Between the body and the tilted head of a delivery robot sits a low dome. Datum: its rim plane, which tilts 12.5° forward, and the body's axis; mm.
- Body shells below: an oval edge 207 to each side, about 200 ahead and 225 behind, 3 thick, ending 1.5 below the rim plane. The gap must not show the inside, and the shells carry no load.
- Head above: a flat oval floor, 160 to each side, 110 ahead and 165 behind its centre. That centre lies 34.5 above the rim and 24.7 ahead; the floor tilts 12.5° more than the rim.
- A metal bracket lies parallel to that floor, 3 below it. Four 3.5 screws join bracket and head, 60 to each side, 42 down and 95 up the slope.
- The head's 124 × 56 hand opening, 36 up the slope, stays clear. A moulding stub sits 33 down the slope from its middle.
- 1,000 a year.

The dome blends two ovals on two tilted planes, which only a moulding does cheaply at this number. ABS is enough, since the screws clamp the 3 mm top flat between head and bracket and the walls carry little.

The dome rises from about 11 mm in front to 70 mm at the back. Its top is the head's own oval, so the two meet without a step. A lip 1.6 mm thick reaches 4 mm below the rim. It bridges the 1.5 mm gap and enters the shells by 2.5 mm, so nobody sees inside, and the rear shell can still be drawn straight back. The front shell can't be drawn forward under the dome: its edge climbs 12.5° toward the back and meets the rim after 7 mm. Head and dome must come off before it.

The window is 130 × 62 mm, 3 mm larger all round than the head's opening, so small errors leave no edge in the way of a hand. A round notch of 12 mm in its lower edge clears the moulding stub. The four 4 mm screw holes slant against the mould's pull, so they are drilled afterwards in a jig.

The part in CadQuery (millimetres):

```python
"""Cap. Its rim lies on z = 0."""

import math
import cadquery as cq

WALL = 3
INSIDE_R = 1.5
THIN_INSIDE_R = 1.25
DRAFT = 1.5
TAPPING_CLEAR = 4
SEAM_Z, SEAM_TILT, SEAM_GAP = 919, 12.5, 1.5
HEAD_Y, HEAD_Z, HEAD_TILT, HEAD_FULL = -41, 968, 25, 2.7
SEAT_W = -22  # the floor of the bowl, which is the head's lower shell, measured from HEAD along its normal
CAP_ROWS = [(0, 0, 207, 202, 225.5), (8, 1.2, 204, 199.5, 217), (20, 3.8, 191, 183, 189)]  # height, tilt, half width, front, rear
CAP_FULL = 2.36
CAP_BLEND_Y = -60  # inside, the corner at the lip is sharp ahead of this and the one at the seat behind it, so each is rounded there
CAP_LIP, CAP_LIP_DEEP, CAP_LIP_T, CAP_GATE_X = (203.2, 198, 220.4), 4, 1.6, 198.5  # it enters both shells: half width, front, rear
BOWL_ROWS = [(0, 182, 165, 229), (-9, 181, 164, 227), (-12, 178, 158, 220), (SEAT_W, 160, 110, 165)]  # height, half width, front, rear
SCREEN_V = 36
SEAM = cq.Plane.XY((0, 0, SEAM_Z)).rotated((SEAM_TILT, 0, 0))
HEAD = cq.Plane.XY((0, HEAD_Y, HEAD_Z)).rotated((HEAD_TILT, 0, 0))
NECK_SCREW_X, NECK_SCREW_VS = 60, (-42, 95)
NECK_W, NECK_H, NECK_SPARE = 124, 56, 6  # a hand reaches the touch computer's sockets through bracket, cap and bowl
BOWL_GATE_V, GATE_NOTCH_D = SCREEN_V - NECK_H / 2 - 5, 12  # a notch in the cap's window clears the vestige of the bowl's gate
SIDES = (-1, 1)


def slope(degrees):
    return math.tan(math.radians(degrees))


def offset(plane, distance):
    return cq.Plane(plane.origin + plane.zDir * distance, plane.xDir, plane.zDir)


def peg(at, way, d, length, draft=DRAFT):
    """A drafted round, d across at its tip, that grows along way."""
    return cq.Solid.makeCone(d / 2, d / 2 + length * slope(draft), length, cq.Vector(at), cq.Vector(way))


def plan_points(half, front, rear, full=2.0):
    """An ellipse behind, and a fuller one in front."""
    points = []
    for k in range(32):
        c, s = math.cos(k * math.pi / 16), math.sin(k * math.pi / 16)
        reach, n = (front, full) if s < 0 else (rear, 2)
        points.append(cq.Vector(c, s, 0) * (abs(c / half) ** n + abs(s / reach) ** n) ** (-1 / n))
    return points


def closed(points):
    return cq.Wire.assembleEdges([cq.Edge.makeSpline(points, periodic=True, parameters=list(range(len(points) + 1)))])


def plan(plane, half, front, rear, full=2.0, inset=0):
    return closed([plane.toWorldCoords(p) for p in plan_points(half - inset, front - inset, rear - inset, full)])


CAP = offset(SEAM, SEAM_GAP / 2)
SEAT = cq.Plane(cq.Location(CAP).inverse * cq.Location(offset(HEAD, SEAT_W)))  # the bowl's floor, as the cap sees it


def dome(inset=0):
    """The cap's body: from its own rim up to the head's floor."""
    sections = []
    for (height, tilt, *sizes), (down, side) in zip(CAP_ROWS, ((0, 1), (0.6, 0.9), (0.95, 0.4))):
        plane = cq.Plane.XY((0, 0, height - down * inset)).rotated((tilt, 0, 0))
        sections.append(plan(plane, *sizes, CAP_FULL, side * inset))
    return cq.Solid.makeLoft([*sections, plan(offset(SEAT, -inset), *BOWL_ROWS[-1][1:], HEAD_FULL, 0.55 * inset)])


NECK_SCREWS = [(s * NECK_SCREW_X, v) for v in NECK_SCREW_VS for s in SIDES]


def cap_lip(low, high, inset, draft):
    """A prism on the lip's outline, which is that far in at the rim and narrows upward by draft."""
    return cq.Solid.makeLoft(
        [plan(cq.Plane.XY((0, 0, z)), *CAP_LIP, CAP_FULL, inset + z * slope(draft)) for z in (low, high)], True
    )


drilled = True

hollow = cq.Workplane(obj=cap_lip(-CAP_LIP_DEEP, 80, CAP_LIP_T, DRAFT)).cut(
    cq.Workplane(obj=peg((CAP_GATE_X, 0, -CAP_LIP_DEEP), (0, 0, 1), 6, 30))
)
room = hollow.intersect(cq.Workplane(obj=dome(WALL)))
block = cq.Workplane("XY").box(600, 600, 600)
front = room.intersect(block.translate((0, CAP_BLEND_Y - 300, 0)))
rear = room.intersect(block.translate((0, CAP_BLEND_Y + 300, 0)))
below = hollow.intersect(block.translate((0, 0, -300)))
front = (
    front.edges("%BSPLINE")
    .sort(lambda e: e.Center().y)[:2]
    .sort(lambda e: e.Center().z)[-1]
    .fillet(THIN_INSIDE_R)
)
rear = rear.faces("%PLANE").faces(">Z").edges("%BSPLINE").fillet(INSIDE_R)

part = cq.Workplane(obj=dome()).union(cq.Workplane(obj=cap_lip(-CAP_LIP_DEEP, 0, 0, -3)))
ledge = part.faces("|Z").faces(">Z").val()
part = part.newObject(ledge.innerWires()[0].Edges()).fillet(THIN_INSIDE_R)
part = part.cut(cq.Workplane("XY").add(front).add(rear).add(below))

window = (
    cq.Workplane("XY", origin=SEAT.toWorldCoords((0, SCREEN_V, 0)).toTuple())
    .workplane(offset=-15)
    .rect(NECK_W + NECK_SPARE, NECK_H + NECK_SPARE)
    .extrude(30)
    .edges("|Z")
    .fillet(11)
    .moveTo(0, BOWL_GATE_V - SCREEN_V)
    .circle(GATE_NOTCH_D / 2)
    .extrude(30)
)
part = part.cut(window)
if drilled:
    part = part.cut(
        cq.Workplane(offset(SEAT, 1)).pushPoints(NECK_SCREWS).circle(TAPPING_CLEAR / 2).extrude(-(WALL + 2))
    )

result = part
```
